The floor of a film carriage is to be designed, 150 a year. The carriage travels up and down behind a mast.

Measure from the middle of the front face of the carriage's back, an upright sheet 250 mm wide and 4.8 thick that stands on your part. Behind / sideways, in mm:
- roll spindle, 25.4 mm bar: 67 / 283 left
- brake roller: 126 / 74 right
- two idlers: 50 / 43 and 105 right
- post up to the carriage's roof, M8: 212 / 125 left
- a 4 mm lead, passing down: 21 / 70 left.

The rollers turn on stubs with M6 threads. Roll and reel weigh up to 25 kg.

A contact mat, 10 mm thick, will cover the whole underside, because feet may be below. Nothing may hang lower than the mat. The mast's screw heads are 18 mm ahead of the datum.

Since the mat must sense a foot anywhere below, the floor is one flat plate without flanges, and the mat is cut to the same outline. Every screw from below has a low head that disappears in a hole of the mat.

The roll hangs 158 mm beyond the end of the carriage's back. 245 N there give 39 Nm. Across the line of the post the plate is 242 mm wide, less a 9 mm hole, and at 6.35 mm thick it sees 25 MPa. The spindle is welded into a 25.6 mm hole, with 54 mm or more of plate round its centre.

Beyond the post the plate narrows toward the roll, which saves weight on the lift. Its front edge is 13 mm ahead of the datum, so it passes the mast's screws by 5 mm. All corners are rounded to 12 mm, as they pass people's legs.

S235 is laser-cut, welded to the back and the spindle, and powder coated.

The model, in CadQuery:

```python
"""Foot plate.

x runs backward and y to the right; the brief's datum lies at x = 355.2, y = 0, and the underside at z = 0.
"""

import math
import cadquery as cq

T6 = 6.35
BAR_LARGE = 25.4
CLEAR = {3: 3.4, 4: 4.5, 5: 5.5, 6: 6.6, 8: 9, 10: 11, 12: 13.5}  # ISO 273, medium
WELD_PLAY = 0.2  # of a bar in the hole that it is welded into
HOOD_X = (342, 584)
HOOD_Y = (-143, 172)
POST_AT = (567, -125)
MAT_LEAD_AT = (376, -70)
ROLL_AT = (422, -283)
BRAKE_AT, IDLER_REACH, IDLER_ANGLE = (481, 74), 82, 22.5  # the film lies on the brake roller for 223 degrees, and all three gaps are 25
IDLERS_AT = [(BRAKE_AT[0] - IDLER_REACH * math.cos(math.radians(IDLER_ANGLE)), BRAKE_AT[1] + side * IDLER_REACH * math.sin(math.radians(IDLER_ANGLE))) for side in (-1, 1)]

(front, rear), (x, y) = HOOD_X, ROLL_AT

result = (
    cq.Workplane("XY")
    .polyline([(front, HOOD_Y[1]), (front, y), (x - 40, y - 54), (x + 24, y - 54), (rear, HOOD_Y[0] - 45), (rear, HOOD_Y[1])])
    .close()
    .extrude(T6)
    .edges("|Z")
    .fillet(12)
    .faces(">Z")
    .workplane(origin=(0, 0, 0))
    .pushPoints([MAT_LEAD_AT])
    .hole(12)
    .pushPoints([ROLL_AT])
    .hole(BAR_LARGE + WELD_PLAY)
    .pushPoints([*IDLERS_AT, BRAKE_AT])
    .hole(CLEAR[6])
    .pushPoints([POST_AT])
    .hole(CLEAR[8])
)
```
